At the far end from the motor, one part must carry the ball screw's floating bearing and also act as the carriage's end stop. Origin: the front wall's inner face, on the channel's centreline and floor; y toward the motor, z up.

- Channel: 41 mm wide, 5.5 deep, with R4.5 corners at the wall. The trough floor beside it rises to z = 7. The wall is 8 mm thick.
- Bearing: 13 mm outside, 5 wide, at x = −10, z = 9.5, from y = 4.5 to 9.5. It must slide lengthwise.
- Rubber pad: 10 wide, 8 high, 10 long, centred on x = 12.25, underside at z = 13. Its free end is at y = 14.5 and may be crushed by 3.5 mm; then metal must stop the carriage.
- Rails begin at y = 12. Dust covers slide above z = 23.

The stop takes 1,300 N. Tools reach it from above, or along y above z = 18. 300 a year.

The stop load should go straight into the front wall, so the plate stands flat against it and is 11 mm deep: exactly where the carriage must stop once the pad has given 3.5 mm.

Its foot is a key, 40.94 mm wide, in the 41 mm channel. That centres the bearing sideways, and the floor sets its height. The key's 4.5 mm chamfers span the channel's round corners; without them the plate would not reach the wall.

The bearing bore is 13.02 mm and runs right through, so the outer ring can slide as the screw grows. Beside it a pocket 6.5 mm deep, open above, holds the pad. It is 14.5 mm wide, so that the rubber can bulge.

Two arms, 8.2 mm thick, take M2.5 screws at x = ±33.5, driven along y. The top stays 0.2 mm under the covers.

Milled 6061-T6, with bore and foot in one set-up, since their distance sets the screw's height.

CAD program (build123d, mm):

```python
"""Tail plate. Heights are measured from the base's underside, 4.5 mm below the channel's floor: z here is the brief's z + 4.5."""

from build123d import *

def grid(xs, ys):
    return [(x, y) for x in xs for y in ys]


def both(value, about=0):
    return (about - value, about + value)


CLEARANCE = {2: 2.4, 2.5: 2.9, 3: 3.4, 4: 4.5, 6: 6.6}
LEAD_IN = 0.4
TRAVEL, OVERTRAVEL, TABLE = 100, 2.5, 100
STOP = TRAVEL / 2 + OVERTRAVEL  # the carriage meets a bumper
CRUSH = 3.5  # the bumper gives this much, then metal takes the thrust
MID_Y = 125  # the table's centre at mid-travel
AXIS_X, AXIS_Z = -10, 14  # motor and ball screw
FRONT_WALL = 8
LEDGE_Z = 27.5
LEDGE_R = 2.25
TROUGH_Z = 11.5
TROUGH_R = 4.5
SEAT_Z = 10  # the rail seats
CHANNEL_W, FLOOR_Z = 41, 4.5
POST_X = (3.5, 21)
GUIDE_H = 10
CARRIAGE_Z = SEAT_Z + GUIDE_H
KEEL_H = 2.5
TAIL_BEARING_D = 13
TAIL_W, TAIL_T, TAIL_BODY_W, TAIL_KEY_W = 76, 8.2, 60, CHANNEL_W - 0.06
TAIL_L = MID_Y - STOP - CRUSH - TABLE / 2 - FRONT_WALL
TAIL_ARM_Z = TROUGH_Z + 0.5
TAIL_TOP, TAIL_BORE = LEDGE_Z - 0.2, TAIL_BEARING_D + 0.02
TAIL_CHAMFER = TROUGH_R  # spans the channel's round corners, so that the plate seats on the front wall
TAIL_SCREWS = grid(both(33.5), [25])  # M2.5 x 16: they end 0.2 short of the front wall's outer face
BUMPER_W = 10
BUMPER_L = 10
BUMPER_X, BUMPER_Z = sum(POST_X) / 2, CARRIAGE_Z - KEEL_H
BUMPER_DEPTH, BUMPER_SEAT_W = BUMPER_L - CRUSH, BUMPER_W + 2 * LEDGE_R  # the seat is open above, with room to bulge
DOWN = (Align.CENTER, Align.CENTER, Align.MAX)
STANDING = (Align.CENTER, Align.MIN, Align.MIN)


def rear(y, places, dx=0, dz=0):
    """Places (x, z) on a face that looks toward the motor."""
    return [Location((x + dx, y, z + dz), (-90, 0, 0)) for x, z in places]


def section(y):
    """A sketch plane (x, z) across the axis; a negative extrusion runs toward the motor."""
    return Plane.XZ.offset(-y)


def hole(d, depth, lead_in=0):
    Cylinder(d / 2, depth, align=DOWN, mode=Mode.SUBTRACT)
    if lead_in:
        Cone(d / 2, d / 2 + lead_in, lead_in, align=DOWN, mode=Mode.SUBTRACT)


with BuildPart() as plate:
    with Locations((0, 0, FLOOR_Z)):
        Box(TAIL_KEY_W, TAIL_L, TAIL_ARM_Z - FLOOR_Z, align=STANDING)
    chamfer(plate.edges().filter_by(Axis.Z).group_by(Axis.Y)[0], TAIL_CHAMFER)
    with Locations((0, 0, TAIL_ARM_Z)):
        Box(TAIL_BODY_W, TAIL_L, TAIL_TOP - TAIL_ARM_Z, align=STANDING)
        Box(TAIL_W, TAIL_T, TAIL_TOP - TAIL_ARM_Z, align=STANDING)
    with Locations(rear(TAIL_L, [(AXIS_X, AXIS_Z)])):
        hole(TAIL_BORE, TAIL_L, LEAD_IN)
    with BuildSketch(section(TAIL_L)), Locations((BUMPER_X, BUMPER_Z)):
        RectangleRounded(BUMPER_SEAT_W, TAIL_TOP, LEDGE_R, align=(Align.CENTER, Align.MIN))
    extrude(amount=BUMPER_DEPTH, mode=Mode.SUBTRACT)
    with Locations(rear(TAIL_T, TAIL_SCREWS)):
        hole(CLEARANCE[2.5], TAIL_T)

result = plate.part
```
